Two of these carry the wiping pads of a window robot; 200,000 are needed a year. On the disc's axis, z in mm from the glass, a shaft with a 12 mm hexagon from z 8 to 13 and an M3 thread in its end brings 2.3 N m at most. A seal's lip slides on the disc at z 11, radius 53 to 55. The pad's ring pushes up with 30 N at z 4.8, outside radius 51. It drives through 24 pointed dogs, 1.75 wide and up to z 8.8, at radius 51.4 to 53.3, which must engage at any angle, and its spring catches close over z 11 at radius 55.6. The ring's collar, 56.1 in inside radius, centres it on the disc, and its cloth lies below z 3. Ribs of the body begin at z 13.2. About 1 l/s of damp air must pass through.

The owner presses the pad on blind, so the disc has 96 pointed splines: a dog finds a gap every 3.75°. Such fine teeth, a smooth seal track and a hexagon socket all come from one ABS moulding.

The top is a 2 mm plate that ends in a lip of radius 56 mm, behind which the catches snap. Twelve spokes under it carry the 30 N from rim to hub. At the hub each is 7.3 mm deep with the plate and 1.4 mm thick, so 30 x 45/12 = 113 N mm gives about 9 MPa, even without the plate's width. They get shallower outward.

Twelve 12 mm vents between the spokes pass the air. The socket has a lead-in and 0.04 mm of play a side, and an M3 screw through its floor holds the disc.

The mould parts at the top edge and the gate is on the hub, so neither flash nor a gate mark lies on the seal's track. The splines and the rim, 1.4 and 1.9 mm thick under a 2 mm plate, can sink the track by some hundredths of a millimetre; the soft lip, which the disc bends up by 0.5 mm, springs back into that.

CAD program (CadQuery, mm):

```python
"""Disc."""

import math
import cadquery as cq

DRAFT = 1
SEAT_DRAFT = 0.6  # ribs, bores and slots
WALL = 2
HEX_AF, HEX_Z, HEX_TOP = 12, 8, 13
DISC_THREAD = 3
CLOTH_T = 3
RING_T = 1.8
DISC_R, DISC_TOP, DISC_HUB_Z, DISC_FOOT_Z, DISC_HUB_R = 55.4, 11, 6, 3.7, 8.8
CATCH_R = 56
SOLE_R, SOLE_TOP = 51, CLOTH_T + RING_T
SPOKES, SPOKE_T = 12, 1.4
SPLINES = 96


def lean(height, draft=DRAFT):
    return abs(height) * math.tan(math.radians(draft))


def turned(points):
    """A profile of (radius, z) points, revolved about the z axis."""
    return cq.Workplane("XZ").polyline(points).close().revolve(360, (0, 0, 0), (0, 1, 0))


def around(body, count):
    """Copies of a body, evenly spaced about the z axis."""
    turns = [cq.Location((0, 0, 0), (0, 0, 1), k * 360 / count) for k in range(count)]
    return cq.Workplane("XY").newObject([body.val().moved(turn) for turn in turns])


def pointed_tooth(inner, outer, root, point, width):
    """A radial tooth on +x, that width at its root, with a sharp ridge at the height point."""
    flank = point + math.copysign(0.7 * width, root - point)
    half = [(width / 2, root), (width / 2 - lean(flank - root, SEAT_DRAFT), flank)]
    outline = [*half, (0, point), *[(-y, z) for y, z in half[::-1]]]
    ends = [
        cq.Wire.makePolygon([cq.Vector(r + side * lean(z - root), y, z) for y, z in outline], close=True)
        for r, side in ((inner, 1), (outer, -1))
    ]
    return cq.Workplane(obj=cq.Solid.makeLoft(ends, True))


under = DISC_TOP - WALL

# spokes, deepest at the hub
spoke = (
    cq.Workplane("XY", origin=((DISC_R + DISC_HUB_R) / 2 - 1, 0, under))
    .rect(DISC_R - DISC_HUB_R, SPOKE_T)
    .workplane(offset=DISC_FOOT_Z - under)
    .rect(DISC_R - DISC_HUB_R, SPOKE_T - 0.15)
    .loft(ruled=True)
    .cut(turned([(2 * DISC_HUB_R, DISC_FOOT_Z), (DISC_R - 6, DISC_HUB_Z), (DISC_R, DISC_HUB_Z), (DISC_R, DISC_FOOT_Z)]))
)

# the rim ends in a lip, behind which the ring's catches snap
disc = turned([
    (0, DISC_HUB_Z), (DISC_HUB_R - 1.7, DISC_HUB_Z), (DISC_HUB_R - 1.6, DISC_FOOT_Z), (DISC_HUB_R - 0.1, DISC_FOOT_Z),
    (DISC_HUB_R, under), (DISC_R - 1.9, under), (DISC_R - 1.8, SOLE_TOP), (DISC_R - 0.1, SOLE_TOP),
    (DISC_R, DISC_TOP - 1.4), (CATCH_R, DISC_TOP - 0.3), (CATCH_R, DISC_TOP), (DISC_HUB_R + 0.1, DISC_TOP),
    (DISC_HUB_R, HEX_TOP - 0.2), (0, HEX_TOP - 0.2),
]).union(around(spoke, SPOKES))

# fine pointed splines take the ring's dogs at any angle, with 0.3 degrees of play
spline = pointed_tooth(SOLE_R + 0.2, DISC_R - 1.5, under, SOLE_TOP + 0.2, SPOKE_T + 0.04)
disc = disc.union(around(spline, SPLINES))

# vents
vents = (
    cq.Workplane("XY", origin=(0, 0, under))
    .polarArray(38, 180 / SPOKES, 360, SPOKES)
    .circle(12 / 2)
    .extrude(WALL)
)
disc = disc.cut(vents)

# hexagon socket for the output shaft
socket_af = HEX_AF + 0.08
socket_top_af = socket_af + 2 * lean(HEX_TOP - HEX_Z, SEAT_DRAFT)
socket = (
    cq.Workplane("XY", origin=(0, 0, HEX_Z))
    .polygon(6, socket_af / math.cos(math.radians(30)))
    .workplane(offset=HEX_TOP - HEX_Z)
    .polygon(6, socket_top_af / math.cos(math.radians(30)))
    .loft(ruled=True)
)
disc = disc.cut(socket)
disc = disc.cut(turned([(0, HEX_TOP - 1.3), (HEX_AF / 2 - 0.1, HEX_TOP - 1.3), (HEX_AF / 2 + 1.2, HEX_TOP), (0, HEX_TOP)]))
bore = cq.Workplane("XY", origin=(0, 0, DISC_HUB_Z)).circle((DISC_THREAD + 0.4) / 2).extrude(HEX_Z - DISC_HUB_Z)
disc = disc.cut(bore)

result = disc
```
